- Joins a robot's floor plate to the upright side plate that carries a driven wheel. One on each side, 100 a year.
- Datum: x aft from a mark on the floor plate's edge, z up from the plate's top, y inward from the side plate's inner face.
- Floor plate, 3 mm: 6.6 mm holes at x 30 and 100, y 15.
- Side plate, 6 mm: countersunk M6 holes at x 15 and 62, z 15.
- Worst load: the wheel, its axle at x −52, slides sideways and pulls the side plate outward with 200 N.
- Room: at this height a gear case ends at x −14, a battery guide begins at y 35, and a socket hangs down to z 33.
- The holes in the two plates may be out by a few tenths of a millimetre.
- Dry indoor air.

Two plates at right angles need four M6 threads whose places can give a little. Slotted 30 × 30 profile in 6063 has a slot along the middle of each face, 15 mm from its edges, which is where both rows of holes lie. Nuts in the slots shift along x until the screws find them, so the rail needs no drilling or tapping.

A plain bar would need four tapped holes in two faces, each true to its plate.

The rail is sawn to 120 mm, from x 0 to 120. That keeps it 14 mm behind the gear case and leaves 20 mm of slot beyond the last screw. Its 30 mm height passes 3 mm under the socket, and its inner face stands 5 mm from the battery guide.

The 200 N pull acts 67 mm ahead of the front screw and puts up to 200 × 114 / 47 = 485 N on it, which is still small for an M6 nut bearing on the slot's lips. Both ends are plain saw cuts, and the rail fits on either side.

The part in CadQuery (millimetres):

```python
"""Lower rail, drawn upright: z here is the brief's x, and the origin is the middle of the front end, at the brief's y 15 and z 15."""

import cadquery as cq

TAP_DRILL = {8: 6.8}
BIG = 30
opening, lip, width, wall, depth = 8.2, 2.1, 16.5, 5.3, 9
CORE = 8  # the thread that the core takes
PROFILE_R = 1.5
CORNER_HOLE, CORNER_IN = 3.4, 3.4
LOWER_FRONT = 0
LOWER_BACK = 120

length = LOWER_BACK - LOWER_FRONT
floor = width / 2 - (depth - wall)
half = [(opening / 2, 1), (opening / 2, -lip), (width / 2, -lip), (width / 2, -wall), (floor, -depth)]

slot = (
    cq.Workplane("XY", origin=(0, BIG / 2, 0))
    .polyline([(-x, y) for x, y in half] + half[::-1])
    .close()
    .extrude(length)
)

result = (
    cq.Workplane("XY")
    .box(BIG, BIG, length, centered=(True, True, False))
    .edges("|Z")
    .fillet(PROFILE_R)
)
for angle in (0, 90, 180, 270):
    result = result.cut(slot.rotate((0, 0, 0), (0, 0, 1), angle))

corner_pitch = BIG - 2 * CORNER_IN
cores = cq.Workplane("XY").circle(TAP_DRILL[CORE] / 2).extrude(length)
corners = (
    cq.Workplane("XY")
    .rarray(corner_pitch, corner_pitch, 2, 2)
    .circle(CORNER_HOLE / 2)
    .extrude(length)
)
result = result.cut(cores).cut(corners)
```
